A cable tube runs through the spinning hollow shaft of a robot joint's motor. Its free end must be held in the middle, and the cables must leave it without chafing.

Datum: the encoder's end face, z outward.
- The encoder is Ø50, with a bore of 35 mm and two M3 threads 7 mm deep on Ø43.
- The shaft and its nut, Ø34, spin at up to 4,500 rpm and end at z = 3. The shaft's bore is 26 mm.
- The tube is of hardened steel, Ø24 outside and 22 inside. It ends at z = 14 in one joint and z = 12 in the other, and its last 3 mm taper to Ø22.4.
- The tube turns slowly in this part, up to 270°/s, over less than one turn. There is no lubrication.
- A little oil may creep along the tube; it must not reach the encoder.
- The axis lies level. In one joint the motor stays upright; in the other it tips with the arm, to any angle.
- An encoder plug, Ø9, stands 31 mm from the axis, 50° round from one of the threads.
- The part is fitted last, over the tube.
- 600 a year.

The tube has only 1 mm of air inside the spinning shaft, so it needs a close bearing that runs dry. Acetal does this against steel and does not cut the cables. At 600 a year I turn it from rod; a mould would not pay.

The bore is 24.2 mm, which leaves the tube 0.1 mm of play all round. The screw holes are 3.8 mm for M3, so the guide centres itself on the tube before it is tightened. It can shift 0.4 mm, so at worst the tube stands 0.5 mm off the middle and keeps 0.5 mm of its air.

At z = 14.5 a lip of 21.6 mm covers the tube's edge in both joints. Beyond it the bore flares to 28 mm as a bell mouth for the cables.

The base is Ø50, 1.5 mm clear of the plug. A gutter, Ø37 and 4.5 deep with a mouth of Ø36, surrounds the shaft's end with at least 1 mm of air round the nut. Oil flung off the shaft collects there and leaves through twelve 2 mm drains, 30° apart and the first 15° from a screw.

Where the motor tips with the arm, a plain Ø36 gutter with two opposite drains would fail: oil runs into the encoder's bore once it stands 0.5 mm deep, and with the drains level it would have to stand 17 mm deep to reach them. At Ø37 the gutter's wall lies 1 mm below the bore's edge, and with twelve drains oil stands at most 0.4 mm deep, which is enough even with the guide shifted by 0.4 mm.

The mouth is narrower because the encoder's own screws lie in recesses that begin 18.5 mm from the axis. It keeps 0.5 mm from them, or 0.1 mm with the guide shifted, and its sloping lip, 0.5 mm high, holds the standing oil off the encoder's face.

One of the drains, 45° from a screw, points at the encoder's plug and can drip on it in either joint, so I ask the wiring's designer for a sealed plug in both, still Ø9.

The model, in FreeCAD:

```python
"""Tube guide. Caps the cable tube's free end with a bell mouth, and keeps it off the spinning shaft; it goes on when the tube is in, and centres itself on it.
Oil flung off the shaft's end collects in its gutter, and drains through its side. The encoder's end face, the brief's datum, lies at z = 123 here."""

import math
import FreeCAD as App
import Part
from FreeCAD import Vector

ENCODER_PCD = 43
ENCODER_D = 50
ENCODER_END = 123
TUBE_D = 24
GUIDE_T = 7
GUIDE_LIP = 137.5
GUIDE_END = 143
GUTTER, DRAIN = (37, 4.5), (2, 2.5)  # in the tube guide, round the shaft's end: diameter and depth; the drains' diameter and height
GUTTER_MOUTH = 36  # clear of the recesses of the encoder's own screws; its lip holds the oil off the encoder
DRAIN_ANGLES = range(15, 360, 30)  # clear of the screws, and close enough to empty the gutter however the motor tips


def polar(r, degrees):
    return (r * math.cos(math.radians(degrees)), r * math.sin(math.radians(degrees)))


def circle(pcd, count, first=0):
    return [polar(pcd / 2, first + 360 * k / count) for k in range(count)]


def turned(points):
    """(radius, z) corners, revolved about Z."""
    corners = [Vector(r, 0, z) for r, z in points]
    face = Part.Face(Part.makePolygon(corners + corners[:1]))
    return face.revolve(Vector(0, 0, 0), Vector(0, 0, 1), 360)


GUIDE_HOLES = circle(ENCODER_PCD, 2)
GUTTER_END = ENCODER_END + GUTTER[1]
LEAD = 0.5
SHOULDER = ENCODER_END + GUIDE_T
NECK_R = (TUBE_D + 10) / 2

outside = [(ENCODER_D / 2 - LEAD, ENCODER_END), (ENCODER_D / 2, ENCODER_END + LEAD),
           (ENCODER_D / 2, SHOULDER - LEAD), (ENCODER_D / 2 - LEAD, SHOULDER),
           (NECK_R, SHOULDER), (NECK_R, GUIDE_END - LEAD), (NECK_R - LEAD, GUIDE_END)]
inside = [(GUTTER_MOUTH / 2, ENCODER_END), (GUTTER[0] / 2, ENCODER_END + 1), (GUTTER[0] / 2, GUTTER_END),
          (TUBE_D / 2 + 0.6, GUTTER_END), (TUBE_D / 2 + 0.1, GUTTER_END + 0.5), (TUBE_D / 2 + 0.1, GUIDE_LIP),
          (TUBE_D / 2 - 0.7, GUIDE_LIP), (TUBE_D / 2 - 1.2, GUIDE_LIP + 0.5),
          (TUBE_D / 2 - 1.2, GUIDE_LIP + 2), (TUBE_D / 2 + 2, GUIDE_END)]

guide = turned(outside + inside[::-1])

screws = [Part.makeCylinder(3.8 / 2, GUIDE_T + 2, Vector(x, y, ENCODER_END - 1)) for x, y in GUIDE_HOLES]

# from inside the gutter out through the rim
drains = [Part.makeCylinder(DRAIN[0] / 2, 9, Vector(*polar(ENCODER_D / 2 - 8, angle), ENCODER_END + DRAIN[1]),
                            Vector(*polar(1, angle), 0))
          for angle in DRAIN_ANGLES]

result = guide.cut(screws + drains)
Part.show(result)
```
